- A bracket on the front of a pallet truck's sensor head, for the navigation lidar above and a camera in front.
- Datum: centreline, back wall's rear face (distances run ahead of it), floor.
- Head: flat steel face 58 ahead, 120 wide, with a cable slot 70 x 44 centred at 2,020 high.
- Lidar stack: 92 x 92 mm base, about 1 kg, seated at 2,050 high with its axis 105 ahead. Four M4 screws from above on a 64 mm square.
- A 15 mm plug and a separate 4 mm lead come down through the seat.
- Camera: flange 96 x 28, body 69 x 19 and 24 deep, facing forward at 2,025 high; M3 screws at ±42.
- Side plates, 3 mm thick, will close it flush with the head's 120 mm.
- 200 built yearly.

One bent strip can give the lidar its level seat, the camera its upright face and the cables a floor. I use 3 mm DC01, 114 mm wide, so that the two side plates bring it to 120.

The top runs from the head to 152 mm ahead, just past the lidar base's front edge at 151. The front face is 60 mm high and takes the camera's flange with room above and below. The bottom runs back to 105 mm ahead, then slants down to the head near 1,945 mm. That makes the root about 105 mm deep where the overhang is carried.

No hand reaches nuts inside the closed box, so the seat has 5.4 mm holes for clinch nuts. A 50 mm hole passes the plug and the lead side by side. The camera gets a 70 x 20 mm window and two tapped holes. The large openings are laser-cut before the three bends; the clinch nuts' holes are drilled.

CAD program (CadQuery, mm):

```python
"""Beak."""

import math
import cadquery as cq

CLINCH_HOLE = 5.4  # M4 self-clinching nuts
HEAD_FRONT, HEAD_T = -58, 3
COLUMN_X = 60
BEAK_Y, BEAK_TOP, BEAK_CHIN = -152, 2050, 1990
BEAK_PATH = [(HEAD_FRONT, BEAK_TOP), (BEAK_Y, BEAK_TOP, 3), (BEAK_Y, BEAK_CHIN, 3), (-105, BEAK_CHIN, 3), (HEAD_FRONT, 1945)]
TOWER_Y = -105
TOWER_SCREW = 32
TOWER_WAY = 50
TOWER_GRID = [(a * TOWER_SCREW, b * TOWER_SCREW) for a in (-1, 1) for b in (-1, 1)]
BEAK_CAMERA_Z, BEAK_CAMERA_SCREW = 2025, 42


def polar(radius, angle, centre=(0, 0)):
    return (centre[0] + radius * math.cos(math.radians(angle)), centre[1] + radius * math.sin(math.radians(angle)))


def heading(a, b):
    return math.degrees(math.atan2(b[1] - a[1], b[0] - a[0]))


def shortened(path, by):
    """The path with its last leg cut back, where a square end meets a plate at a slant."""
    return [*path[:-1], polar(by, heading(path[-1], path[-2]), path[-1])]


def turn_at(path, k):
    """The angle by which a path turns to the left at its corner k."""
    a, b, c = path[k - 1], path[k], path[(k + 1) % len(path)]
    return (heading(b, c) - heading(a, b) + 180) % 360 - 180


def sheet_face(path, t, far=False):
    """A face of sheet that lies to the left of the path; a third number is the inside radius of a bend."""
    out = []
    for k, p in enumerate(path):
        turn = turn_at(path, k) if 0 < k < len(path) - 1 else 0
        way = heading(path[k - 1], p) if k else heading(p, path[1])
        point = polar(t * far / math.cos(math.radians(turn / 2)), way + turn / 2 + 90, p)
        out.append((*point, p[2] + t * ((turn > 0) != far)) if len(p) > 2 else point)
    return out


def bent_sheet(path, t, half_width):
    """Bent sheet, to both sides of the YZ plane."""
    corners = [*sheet_face(path, t), *reversed(sheet_face(path, t, far=True))]
    body = cq.Workplane("YZ").polyline([p[:2] for p in corners]).close().extrude(half_width, both=True)
    for y, z, *radius in corners:
        if radius:
            body = body.edges(cq.selectors.NearestToPointSelector((0, y, z))).fillet(radius[0])
    return body


BEAK_STRIP_PATH = shortened(BEAK_PATH, 3.2)

camera_window = (
    cq.Sketch()
    .rect(70, 20)
    .vertices()
    .fillet(3)
    .reset()
    .push([(-BEAK_CAMERA_SCREW, 0), (BEAK_CAMERA_SCREW, 0)])
    .circle(1.5)
    .reset()
)

beak = (
    bent_sheet(BEAK_STRIP_PATH, HEAD_T, COLUMN_X - HEAD_T)
    .copyWorkplane(cq.Workplane("XY", origin=(0, TOWER_Y, BEAK_TOP)))
    .pushPoints(TOWER_GRID)
    .circle(CLINCH_HOLE / 2)
    .cutBlind(-HEAD_T)
    .copyWorkplane(cq.Workplane("XY", origin=(0, TOWER_Y, BEAK_TOP)))
    .circle(TOWER_WAY / 2)
    .cutBlind(-HEAD_T)
    .copyWorkplane(cq.Workplane("XZ", origin=(0, BEAK_Y, BEAK_CAMERA_Z)))
    .placeSketch(camera_window)
    .cutBlind(-HEAD_T)
)

result = beak
```
